A mower's front caster wheel is open on one side so that one of its two bearings and the axle screw can go in. Design what closes it and completes the rolling shape. It should go on by hand as the last step, without tools, and stay on.

Measure from the wheel's axis, with z = 0 at its crown, where the radius is 50. The open edge is at z 12, with an outer radius of 49.75. The bore inside that edge has a radius of 47.0 to 47.2, with a groove of radius 47.5 from z 7 to 8.9. The axle's end screw reaches z 14.6. The wheel's closed face is at z −24.

It rolls through mud and wet grass. A path edge hit at full speed gives about 130 N, and that may land on your rim. Two per mower, so 40,000 a year.

I make it a shallow PP dish that snaps in. PP is tough, and gives enough for a bead to pass a lip.

The outer face is at z 24, which matches the wheel's other side. The rim meets the seam at a radius of 49.7, just under the wheel's 49.75, so no edge stands out to catch grass. The disc is 2.5 mm thick and clears the axle screw by about 7.

A short collar of radius 46.9 enters the bore. When a path edge strikes the rim, the collar bears on the bore, and the snap isn't asked to carry the 130 N. At its end a bead of radius 47.4 passes the 47.0 lip by 0.4 mm and springs into the groove. Its front is sloped for pushing in by hand; its back is square, so the cover doesn't work loose.

The square back is an undercut, which two jaws in the mould form.

CAD program (FreeCAD, mm):

```python
"""Caster cover."""

import FreeCAD as App
import Part
from FreeCAD import Vector
import math

CASTER_R = 50
CASTER_HALF = 24
CASTER_SEAM = 12


def outline(corners):
    """A closed line through corners (radius, height, corner radius) on the XZ plane."""
    points = [Vector(c[0], 0, c[1]) for c in corners]
    edges, ends = [], []
    for k, corner in enumerate(corners):
        tip = points[k]
        if len(corner) < 3:
            ends.append((tip, tip))
            continue
        a = (tip - points[k - 1]).normalize()
        b = (points[(k + 1) % len(points)] - tip).normalize()
        r = corner[2]
        half = a.getAngle(b) / 2
        reach = r * math.tan(half)
        middle = tip + (b - a).normalize() * (r / math.cos(half) - r)
        ends.append((tip - a * reach, tip + b * reach, middle))
    for this, following in zip(ends, ends[1:] + ends[:1]):
        if len(this) == 3:
            edges.append(Part.Arc(this[0], this[2], this[1]).toShape())
        edges.append(Part.LineSegment(this[1], following[0]).toShape())
    return Part.Wire(edges)


def turned(profile):
    """A body of revolution from corners (radius, height, corner radius)."""
    return Part.Face(outline(profile)).revolve(Vector(0, 0, 0), Vector(0, 0, 1), 360)


cover = turned([(0, CASTER_HALF), (CASTER_R - 0.7, CASTER_HALF - 0.6, 11), (CASTER_R - 0.3, CASTER_SEAM), (46.9, CASTER_SEAM), (46.9, 8.8), (47.4, 8.8), (47.38, 8), (46.7, 6.9), (45.2, 6.9),
                (45, 14.5), (43.4, 21, 6), (0, CASTER_HALF - 2.5)])

result = cover
Part.show(result)
```
